A limit switch stops a scissor lift table near its full height. A beam in the scissors moves along the base as the deck rises and pushes the switch's lever. This part holds the switch to the base.

Heights are above the floor:

- The switch's back is a vertical plane, parallel to the rear rail and 35 mm from the inner edge of the rail's flat leg. That leg lies on the floor and is 8 mm thick.
- The switch is 31 mm high. Two M4 screws hold it, one above the other at 20 and 40 mm.
- The switch must shift 15 mm either way along the rail to set the top height. Near the top, the deck rises roughly 2 mm for each millimetre the beam moves. Full height is where the cylinders reach their end stops; with its screws in mid-travel, the switch trips about 6 mm below it.
- The lever is pushed along the rail with 15 N, 56 mm up.
- When the table is closed, an arm passes over at 85 mm. At full height the beam's underside is 52 mm up at 22 mm from the screws, on the lever's side, and rises toward them.
- Dry, dusty room. 300 a year.

The job is to hold a light switch in the right plane and let it slide. A laser-cut strip of 3 mm S235, folded once into an angle 45 mm long, does this with one bend.

The foot is 35 mm deep, which spans from the switch's back to the rail's edge, where it is welded. It lies flat on the floor and points away from the switch, so the lever's side stays open.

The upright leg is 47 mm high. It backs the switch over its full height, up to 45.5 mm, and stays 5 mm below the beam at full height.

Two level slots, 4.5 mm high, let the M4 screws travel 30 mm. Toward the beam, 15 mm lowers the stopping height by roughly 30 mm. Away from the beam there is little to gain: after 2 to 3 mm the cylinders reach their end stops before the switch trips, and it no longer stops the table. So each setting must be tried, and the switch moved back toward the beam if the table runs on to its end stops.

The slots don't keep the switch level: their 0.5 mm of play lets it tilt by up to 13° while the screws are loose. Its top edge must be held parallel to the leg's, 1.5 mm below it, while they are tightened.

The lever's push is 15 × 56 = 840 N mm along the bracket's 45 mm length, which adds less than 1 N/mm² of bending.

The model, in CadQuery:

```python
"""Switch bracket, turned half round from its place in the table: z = 0 is the floor, y = 0 the switch's back, and the foot points to -y, toward the rear rail."""

import cadquery as cq

SIDES = (-1, 1)  # lower, upper slot
BASE_W = 900
RAIL = 80
BOX_T = 1.5
SWITCH_AT = (356, 335, 30)  # between its screws; the foot beam trips it just under the top, and can pass over it
SWITCH_HOLES = 20
BRACKET, BRACKET_T, BRACKET_SLOT = (BASE_W / 2 - RAIL - SWITCH_AT[1], 47, 45), 3, (30, 4.5)  # foot, height, length; the slots set the top height
BRACKET_SLOTS = [(0, SWITCH_AT[2] + s * SWITCH_HOLES / 2) for s in SIDES]


def folded_angle(deep, high, length, thick=BOX_T):
    """Sheet along x with one leg toward -y and one toward +z."""
    return (
        cq.Workplane("YZ")
        .moveTo(-deep, 0)
        .lineTo(-2 * thick, 0)
        .tangentArcPoint((0, 2 * thick), relative=False)
        .lineTo(0, high)
        .lineTo(-thick, high)
        .lineTo(-thick, 2 * thick)
        .tangentArcPoint((-2 * thick, thick), relative=False)
        .lineTo(-deep, thick)
        .close()
        .extrude(length / 2, both=True)
    )


slots = (
    cq.Workplane("XZ")
    .pushPoints(BRACKET_SLOTS)
    .slot2D(BRACKET_SLOT[0] + BRACKET_SLOT[1], BRACKET_SLOT[1])
    .extrude(BRACKET_T)
)
bracket = folded_angle(*BRACKET, BRACKET_T).cut(slots)

result = bracket
```
